This wheel must turn round a fixed post that stands on its own axis, in the gearbox of a small servo. The post is 5.0 mm across and ends 1.7 mm above the wheel's underside, which is the datum; a 4.0 mm bush flange on top reaches 1.9 mm. Above it the wheel is pressed onto a 10-tooth pinion, module 0.3 and shift +0.42, turned down to 3.4 mm across with a 2.7 mm core allowed for; its full teeth begin at 3.8 mm. The drive comes from a 12-tooth pinion, module 0.3, 20°, shift +0.45, at 6.75 mm centres, with at most 36 mN m. Other gears pass under the rim at -0.3 mm and over it at 1.5 mm; the one above comes within 4.0 mm of the axis. It turns at 2,730 rpm in grease, and the yearly need is 10,000.

A flat wheel can't reach its pinion here, because the post fills the axis at the height of the teeth. So the wheel is a bell: a toothed rim at the bottom, a sleeve round the post, and a roof that holds the pinion.

The centres give 33 teeth, with -0.45 shift. The rim is 1.2 mm thick and keeps 0.3 mm from the gears above and below. The sleeve is bored to 5.4 mm, 0.2 mm clear of the post all round, and is 6.7 mm outside. Its roof starts at 2.15 mm, 0.25 mm over the bush flange.

The roof is 1.65 mm thick, so the toothed hole has length to hold the pinion square. The torque is 36 x 2.75 = 99 mN m, or 58 N at the hole's teeth. The tooth load on the rim is only 20 N, so 42CrMo4 is used as supplied. The bell is bored from its toothed side, and the teeth are hobbed. The top edge has a 0.7 mm chamfer.

The part in build123d (millimetres):

```python
"""Second wheel."""

import functools
import math
from collections import namedtuple
from build123d import *

PRESSURE_ANGLE, BACKLASH = 20.0, 0.01  # each gear's teeth are this much thinner
Gear = namedtuple("Gear", "module teeth shift addendum backlash", defaults=[1.0, BACKLASH])
SECOND_WHEEL = Gear(0.3, 33, -0.45)
SECOND_PINION = Gear(0.3, 10, 0.42, 0.85)


def tip_d(gear):
    return gear.module * (gear.teeth + 2 * gear.shift + 2 * gear.addendum)


def root_d(gear):
    return gear.module * (gear.teeth + 2 * gear.shift - 2.5)


SECOND_Z = 19.3
SECOND_FACE = 1.2
BELL_BORE, BELL_D, BELL_ROOF, BELL_TOP, BELL_CHAMFER = 5.4, 6.7, 21.45, 23.1, 0.7  # the bell covers the post; its roof and top are heights in the gearbox, where the wheel's underside is at SECOND_Z
Stub = namedtuple("Stub", "major minor")
SECOND_STUB = Stub(3.4, 2.7)
STUB_PRESS, STUB_PLAY = 0.02, 0.01
UP = (Align.CENTER, Align.CENTER, Align.MIN)


def polar(r, angle):
    return r * math.cos(angle), r * math.sin(angle)


def half_tooth(gear, r):
    """Half the angle that an involute tooth takes at radius r."""
    pressure = math.radians(PRESSURE_ANGLE)
    at_r = math.acos(min(gear.module * gear.teeth / 2 * math.cos(pressure) / r, 1))
    thickness = gear.module * (math.pi / 2 + 2 * gear.shift * math.tan(pressure)) - gear.backlash
    return thickness / (gear.module * gear.teeth) + math.tan(pressure) - pressure - math.tan(at_r) + at_r


@functools.cache
def teeth(gear):
    """A spur gear's outline with rounded roots, and a tooth on +X."""
    root, tip = root_d(gear) / 2, tip_d(gear) / 2
    start = max(root + 0.4 * gear.module, gear.module * gear.teeth / 2 * math.cos(math.radians(PRESSURE_ANGLE)))
    flank = [polar(r, half_tooth(gear, r)) for r in (start + (tip - start) * k / 5 for k in range(6))]
    pitch, foot = 2 * math.pi / gear.teeth, half_tooth(gear, start)
    with BuildLine() as tooth:
        Spline(*flank)
        mirror(about=Plane.XZ)
        ThreePointArc(flank[-1], (tip, 0), (flank[-1][0], -flank[-1][1]))
        ThreePointArc(flank[0], polar(root, pitch / 2), polar(start, pitch - foot))
    return Face(Wire([edge.rotate(Axis.Z, 360 * k / gear.teeth) for k in range(gear.teeth) for edge in tooth.edges()]))


def socket_points(pinion, stub):
    """The splined hole of a wheel: tight on the stub's tips, just clear of its flanks."""
    inner, outer = stub.minor / 2, (stub.major - STUB_PRESS) / 2
    flank = [(r, half_tooth(pinion, r) + STUB_PLAY / r) for r in (inner, (inner + outer) / 2, outer)]
    pitch = 2 * math.pi / pinion.teeth
    tooth = [*((r, -a) for r, a in flank), (outer, 0), *flank[::-1], (inner, pitch / 2)]
    return [polar(r, a + k * pitch) for k in range(pinion.teeth) for r, a in tooth]


with BuildPart() as wheel:
    extrude(teeth(SECOND_WHEEL), amount=SECOND_FACE, dir=(0, 0, 1))
    Cylinder(BELL_D / 2, BELL_TOP - SECOND_Z, align=UP)
    chamfer(wheel.faces().sort_by(Axis.Z)[-1].edges(), BELL_CHAMFER)
    Cylinder(BELL_BORE / 2, BELL_ROOF - SECOND_Z, align=UP, mode=Mode.SUBTRACT)
    with BuildSketch():
        Polygon(*socket_points(SECOND_PINION, SECOND_STUB), align=None)
    extrude(amount=BELL_TOP - SECOND_Z, mode=Mode.SUBTRACT)

result = wheel.part
```
